- This piece ends a slurry duct under a dredging robot and carries its clean-out cover.
- Datum: the centre of the flange's face. The duct's inside is 174 mm wide and reaches from 33.5 mm below the centre to 36.5 mm above. Its 3 mm walls end on the flange's back. The 4 mm floor over it runs on across the flange's top edge and 67 mm past its face, over gasket and cover.
- The cover is a 6 mm plate, 232 × 73 mm with 10 mm corners, on a rubber gasket 1.6 mm thick when squeezed.
- Four M8 × 16 screws hold the cover, 104 mm to each side and 18 mm up and down. It comes off often, and one person must do it from the cover's side.
- Stones up to 46 mm must come out through it.
- Load: full vacuum in the duct, 0.1 MPa, and the gasket's squeeze.
- Wet, abrasive silt; 30 a year.

The cover comes off often, and one person working from its side cannot hold a nut behind it, so the flange itself carries the threads. Cover and gasket take 7.6 mm of each 16 mm screw. An 8 mm plate uses the remaining 8.4 mm almost exactly and gives one screw diameter of thread.

I laser-cut it from 304 with the cover's outline and tap the four holes in a jig. Plate this thick also stays flat enough between screws 208 mm apart for a soft gasket.

The opening is 170 × 57 mm with 4 mm corners. That lets a 46 mm stone out and leaves 8 mm of gasket face above and below, and 31 mm at each side, where the screws are. The opening is 2 mm inside the duct at each side, so the duct's walls stand on solid metal for welding.

The brief's cover is as high as the flange, so it would touch the floor with no clearance. I ask the cover's designer to cut 1 mm off its top edge, which leaves it 7 mm of gasket there. A weld bead in the corner between floor and face would also hold the cover off. So the flange is welded to the floor from the duct's side, with a 3 mm bead in one run before the duct's walls go on. I ask the duct's designer to nick the top corner of each wall at the flange, 4 × 4 mm at 45 degrees, to clear the bead; the walls' own weld then closes the nicks.

Vacuum pulls the cover on with about 170 × 57 × 0.1 = 970 N, which helps the seal.

A hand through the opening reaches the impeller, because the pump's inlet begins in the floor only 21 mm in from the flange's face. Nothing on this part guards it, and bars across the opening couldn't: a gap that lets a 46 mm stone out also lets fingers in. The pump's pressure hose must be uncoupled before the cover comes off. I ask the cover's designer to engrave that in the cover's outer face, between the screws, in letters 8 mm high; silt would wear off a printed label, and a riveted plate would need holes through the cover.

The model, in build123d:

```python
"""Keel flange."""

from collections import namedtuple
from build123d import *

ZN = (0, 0, -1)
G14, G38, G12 = 13.16, 16.66, 20.96  # ISO 228 pipe threads
PITCH = {3: 0.5, 4: 0.7, 5: 0.8, 6: 1, 8: 1.25, 10: 1.5, 12: 1.75, G14: 1.337, G38: 1.337, G12: 1.814}
CLEAR = {3: 3.4, 4: 4.5, 5: 5.5, 6: 6.6, 8: 9, 10: 11, 12: 13.5}
SUCTION_A = 52
SUCTION_BORE = 70
DUCT_T = 3
DUCT_W, DUCT_H = 2 * (SUCTION_A + DUCT_T) + SUCTION_BORE, SUCTION_BORE + DUCT_T
DUCT_SCREWS = [(x, z) for x in (-104, 104) for z in (-18, 18)]
DUCT_FLANGE, DUCT_FLANGE_T = (232, DUCT_H), 8
Bore = namedtuple("Bore", "at along d depth thread pitch sink ream", defaults=(0, 0, 0, False))


def tapped(at, along, d, thread, through=False, pitch=None):
    """A tapped hole: the tap passes a through hole by two pitches, and has three under it in a blind one."""
    pitch = pitch or PITCH[d]
    thread += 2.2 * pitch * through
    return Bore(at, along, d, round(thread + 3 * pitch, 1), round(thread, 1), pitch)


def plate_threads(points, d, t):
    return [tapped((*p, t), ZN, d, t, True) for p in points]


def tap_drill(hole):
    return round(hole.d - hole.pitch, 1)


def drill(holes):
    """Cuts drilled, tapped, reamed and countersunk holes into the part that is being built."""
    for hole in holes:
        r = (tap_drill(hole) if hole.thread else hole.d) / 2
        top = [(hole.sink / 2, 0), (hole.d / 2, (hole.sink - hole.d) / 2)] if hole.sink else [(hole.d / 2, 0)]
        step = [(hole.d / 2, hole.thread), (r, hole.thread)] if hole.thread else []
        face = Face(Wire.make_polygon([(x, 0, z) for x, z in [(0, 0), *top, *step, (r, hole.depth), (0, hole.depth + 0.6 * r)]]))
        add(Plane(hole.at, z_dir=hole.along).location * Solid.revolve(face, 360, Axis.Z), mode=Mode.SUBTRACT)


FLANGE_HOLES = plate_threads(DUCT_SCREWS, 8, DUCT_FLANGE_T)
t = DUCT_FLANGE_T
holes = FLANGE_HOLES
opening = True

with BuildPart() as plate:
    with BuildSketch():
        RectangleRounded(*DUCT_FLANGE, 10)
        if opening:
            RectangleRounded(DUCT_W - 2 * DUCT_T - 4, DUCT_H - 2 * DUCT_FLANGE_T, 4, mode=Mode.SUBTRACT)
        if not holes:
            with Locations(DUCT_SCREWS):
                Circle(CLEAR[8] / 2, mode=Mode.SUBTRACT)
    extrude(amount=t)
    drill(holes)

result = plate.part
```
